Four fuse holders stand side by side at 17.8 mm, and their upper terminals must be joined into one pole: 10 A from each, with all 40 A leaving by a cable lug at the second. Each terminal has a mouth 7 wide and 10 high in the holder's end face, and its M5 screw sits 8.5 mm inside that face. A cage 8.8 wide and 10 long, centred on the screw, lifts the conductor against a contact strip 1.5 mm below the mouth's upper edge. The lug's blade, 6 wide and 2 thick, shares the second cage and lies on the side away from the strip; its round sleeve begins 2.6 mm from the strip's level. The pole is at up to 500 V, so a springy plastic cover is slid over the bar and grips it. The surroundings reach 60 °C. We need 30,000 a year.

Copper carries this best, and one stamped strip, 1.5 mm thick and tinned, avoids any joint between the terminals. Four pins 5 mm wide leave 1 mm on each side in the mouths. They reach 11 mm into the holders, 2.5 past the screw's axis, so the clamp acts on full metal.

The lug comes in beneath the pins, so the bar is bent up the other way and stands across their ends. It is 61 long and 10 high.

The second pin brings the other three strings to the lug: 30 A in 7.5 mm² is 4 A/mm². That is high, but the pin is short and clamped flat on the lug's blade, which has 12 mm². In the bar no more than 20 A flows through 15 mm². The pins are bent in the die on an inside radius of one thickness.

The model, in build123d:

```python
"""Comb bar. Comb with pins 5 x 1.5 at 17.8; the pins lie on z = 0 and the bar's middle is on y = 0.
The holders' end faces are at y = -3.2 and their contact strips at z = 1.5."""

from build123d import *

SHEET = 1
MODULE = 17.8
HOLDER_X = [-75.7 + k * MODULE for k in range(4)]
COMB_X = sum(HOLDER_X) / 4
COMB_T = 1.5
COMB_PIN = 5
COMB_L = 61
COMB_H = 14


def bent(points, t=SHEET, radius=SHEET):
    """Section of a strip, bent along this middle line."""
    with BuildSketch() as section:
        with BuildLine():
            FilletPolyline(*points, radius=radius + t / 2)
        trace(line_width=t)
    return section.sketch


with BuildPart() as comb:
    with BuildSketch(*[Plane.YZ.offset(x - COMB_X) for x in HOLDER_X]):
        add(bent([(-14.2, COMB_T / 2), (0, COMB_T / 2), (0, COMB_H)], COMB_T, COMB_T))
    extrude(amount=COMB_PIN / 2, both=True)
    with BuildSketch(Plane.XZ):
        with Locations((0, COMB_H - 5)):
            RectangleRounded(COMB_L, 10, 1)
    extrude(amount=COMB_T / 2, both=True)

result = comb.part
```
